Below the load deck of a warehouse robot, a hatch opens on the electrics. A drink spilt on the deck must not get in. Design the seal.

The hatch opening is 300 × 196 mm with R4 corners, in a flat aluminium plate. Round it runs a groove 2 mm deep, whose inner edge lies 1.6 mm and outer edge 6.8 mm out from the opening. The lid is a flat aluminium sheet, 2.66 mm thick, which is screwed down until it rests on the plate. Its eight M3 screws stand outside the groove, up to 140 mm apart. A 20 kg tote stands on the lid, but the plate takes that load.

The hatch is opened for service a few times a year. Indoors, 5 to 35 °C. One per robot, 200 a year.

The lid stops on the plate, so the groove's depth sets the squeeze. Foam 3 mm thick is pressed to 2 mm, a third of its height. That takes up an uneven lid, and the foam cannot be crushed further. It must be closed-cell foam, such as soft EPDM sponge: open cells would soak up the drink and let it through.

The lid is thin and its screws are up to 140 mm apart, so the seal must be soft. If the foam pushes back with 50 kPa, its 1,011 × 4.5 mm gives about 230 N, or 29 N at each screw.

The strip is 4.5 mm wide in a 5.2 mm groove. The 0.35 mm at each side lets it drop in and gives it room to spread. It follows the groove's middle line, with rounded corners.

It is laser-cut from sheet as one closed ring, 312.9 × 208.9 mm outside, so there is no butt joint to leak. Bonded in the groove, it stays put when the lid is lifted.

The model, in CadQuery:

```python
"""Hatch gasket."""

import cadquery as cq

HATCH_W = 300
HATCH_L = 196
HATCH_R = 4
GASKET_OUT = 4.2
GASKET_W = 4.5
GASKET_T = 3


def hatch_plate(grow, thickness):
    return (
        cq.Workplane("XY")
        .rect(HATCH_W + 2 * grow, HATCH_L + 2 * grow)
        .extrude(thickness)
        .edges("|Z")
        .fillet(HATCH_R + grow)
    )


def round_hatch(width, thickness):
    """A strip round the hatch, where its gasket lies."""
    return hatch_plate(GASKET_OUT + width / 2, thickness).cut(
        hatch_plate(GASKET_OUT - width / 2, thickness)
    )


result = round_hatch(GASKET_W, GASKET_T)
```
